- Leads spilled culture medium and condensate from an incubator's chamber floor out through the back, past mains parts that must stay dry. The worst spill is a broken 2 l flask.
- Datum: the centre of a 12 mm hole in the floor, at the floor's upper face. The floor is 1 mm stainless 304, and nothing may stand above it. It is flat, and a spill spreads over about 0.47 m² of it.
- The housing's bottom sheet is 31 mm below the datum. A bearer stands 12 mm to the left.
- The way out is a 14 mm hole in the rear cover, 165 mm behind the datum and 22 mm below it.
- Behind the cover, the user pushes on a hose of 12 mm bore by hand.
- Medium, water and 70% ethanol, at 4 to 65 °C. It should empty by itself.
- 1,200 a year, one to each chamber.

Any joint between the floor and the outside could leak next to mains parts. The drain is therefore one piece of 304 tube, 12 mm across with a 1 mm wall, bent once. Its upper end is welded in flush with the floor, so no rim holds liquid back.

- **Bend:** the centre-line radius is 18 mm, 1.5 times the diameter. A radius of 24 mm would bring the falling tube down on to the bottom sheet.
- **Fall:** the long leg drops 2.5 mm over 190 mm, so it empties to the rear. At the cover it still clears the bottom sheet by about 3 mm.
- **Spigot:** the tube runs 25 mm past the cover, and its own outside takes the hose.
- **Flow:** when the tube runs full, 22 mm of head gives √(2 × 9.81 × 0.022) = 0.66 m/s, or 52 ml/s through the 10 mm bore. Even if bend and friction halve that, the floor brings less: 2 l stands only 4.2 mm deep on 0.47 m², and over the hole's rim run 1.7 × π × 0.010 × 0.0042^1.5 m³/s, or 15 ml/s, and less as the level sinks. It takes about 5 minutes to sink to 1 mm, which is still half a litre; what then clings to the flat floor must be wiped up. This is to be tested with a hose on.

The tube is passivated after welding.

CAD program (CadQuery, mm):

```python
"""Drain. Welded in flush with the floor.

The origin is the middle of the housing's lower front edge, with y to the rear and z up; the datum lies at (-188, 560, 32.5).
"""

import math

import cadquery as cq

DEPTH = 725
SKIN = 1
SHEET = 1.5
BEARER_H = 30
LINER_Z = SHEET + BEARER_H
FLOOR_Z = LINER_Z + SKIN
DRAIN = (-188, 560)
DRAIN_D, DRAIN_R, DRAIN_Z, SPIGOT = 12, 18, (12.5, 10), 25  # a tube that falls to the rear and takes a 12 mm hose


def drain_path():
    x, y = DRAIN
    end = DEPTH + SPIGOT
    fall = math.atan2(DRAIN_Z[0] - DRAIN_Z[1], end - y)
    setback = DRAIN_R * math.tan((math.pi / 2 - fall) / 2)  # from the corner to each end of the bend
    return (
        cq.Workplane("YZ", origin=(x, 0, 0))
        .moveTo(y, FLOOR_Z)
        .lineTo(y, DRAIN_Z[0] + setback)
        .tangentArcPoint(
            (y + setback * math.cos(fall), DRAIN_Z[0] - setback * math.sin(fall)),
            relative=False,
        )
        .lineTo(end, DRAIN_Z[1])
    )


drain = (
    cq.Workplane("XY", origin=(*DRAIN, FLOOR_Z))
    .circle(DRAIN_D / 2)
    .circle(DRAIN_D / 2 - SKIN)
    .sweep(drain_path())
)

result = drain
```
